If control fails, a robot's shoulder and elbow must run against something solid. You design the moving half, fixed to the arm. One piece serves both joints: two per robot, 600 a year.

Datum is its seat on the arm, a milled face 50 mm across in cast aluminium that yields near 190 MPa. In the seat is a bore 22 mm wide and 6 mm deep, with an M12 thread right through its floor, 21 mm long at the elbow, where a plate covers its far end.

The fixed half is a rubber-covered post, 42 mm across. At the shoulder the rubber lies 13 to 43 mm from the datum, at the elbow 9 to 39 mm. The faces the posts stand on pass at 43 and 39 mm.

The shoulder hits hardest, with 13 kN sideways. The seat must not dent.

The aluminium seat is the weak partner. The blow lands about 24.5 mm above it, so the dog tips with 13,000 × 24.5 = 318 N m while its screw clamps with some 30 kN.

A plain 30 mm pin would press about 260 MPa on its edge and dent the casting. A foot 48 mm across brings that down to 52 MPa, or about 65 once the far edge lifts.

Friction holds only about 4.5 kN sideways, so a spigot in the 22 mm bore takes the shear, at a bearing pressure of some 118 MPa.

The body is 30 mm thick and 36 mm tall. That leaves 3 mm to the elbow's face and meets at least 21 mm of rubber at either joint. The 6 mm foot passes below both posts. The M12 screw is sunk 12 mm, so nothing stands proud.

Above the foot the steel sees about 95 MPa, which C45 would stand, but the foot's rim is too weak in it. The rim stands out 9 mm, is 6 mm thick and takes some 55 MPa from below, which bends it at 55 × 9² / 2 ÷ (6² / 6) = 370 MPa, and C45 of this size yields from about 305 MPa. So the dog is made of 42CrMo4, quenched and tempered, which yields from about 650 MPa. The bar is bought in that state and needs no heat treatment after turning. All of it is round, so it is a lathe part.

The model, in FreeCAD:

```python
"""Arm dog. Its foot stands wholly on the arm: the shoulder's 13 kN and the screw's 30 kN press the casting with 65 MPa, and the post bends before the seat yields."""

import FreeCAD as App
import Part
from FreeCAD import Vector

PLAY = 0.04  # comes off every pilot and spigot
LEAD = 0.5  # lead-in chamfer
CLEAR = {3: 3.4, 4: 4.5, 5: 5.5, 6: 6.6, 8: 9, 10: 11, 12: 13.5, 16: 18}
SINK = {3: 6.2, 4: 8, 5: 9.5, 6: 11, 8: 14, 10: 17.5, 12: 20}  # counterbores for cap screws
STOP_SCREW = 12
STOP_SUNK = 12
DOG_SPIGOT = (22, 6)
ARM_DOG = (30, 36)
ARM_DOG_FOOT = (48, 6)  # its rim bends at 370 MPa, so the steel is 42CrMo4, quenched and tempered


def chamfered(*points):
    """A half section whose corners (radius, z, size) are broken by that size."""
    profile = []
    for before, (r, z, *size), after in zip(points[-1:] + points[:-1], points, points[1:] + points[:1]):
        steps = [Vector(other[0] - r, other[1] - z, 0).normalize() * size[0] for other in (before, after)] if size else [Vector()]
        profile += [(round(r + step.x, 3), round(z + step.y, 3)) for step in steps]
    return profile


def turn(profile):
    """Revolves a half section (radius, z) about the z axis."""
    points = [Vector(r, 0, z) for r, z in profile]
    face = Part.Face(Part.makePolygon(points + points[:1]))
    return face.revolve(Vector(0, 0, 0), Vector(0, 0, 1), 360)


def stop_bore(length, back):
    """The hole for a stop's screw, from the counterbore's mouth down."""
    return (SINK[STOP_SCREW] / 2, length), (SINK[STOP_SCREW] / 2, length - STOP_SUNK), (CLEAR[STOP_SCREW] / 2, length - STOP_SUNK), (CLEAR[STOP_SCREW] / 2, back)


def dog_profile(d, length, foot):
    spigot, back = (DOG_SPIGOT[0] - PLAY) / 2, LEAD - DOG_SPIGOT[1]
    root = [(foot[0] / 2, 0, LEAD), (foot[0] / 2, foot[1], 1), (d / 2, foot[1], 1)]
    return chamfered((spigot, back, LEAD), (spigot, 0), *root, (d / 2, length, 2), *stop_bore(length, back))


result = turn(dog_profile(*ARM_DOG, ARM_DOG_FOOT))
Part.show(result)
```
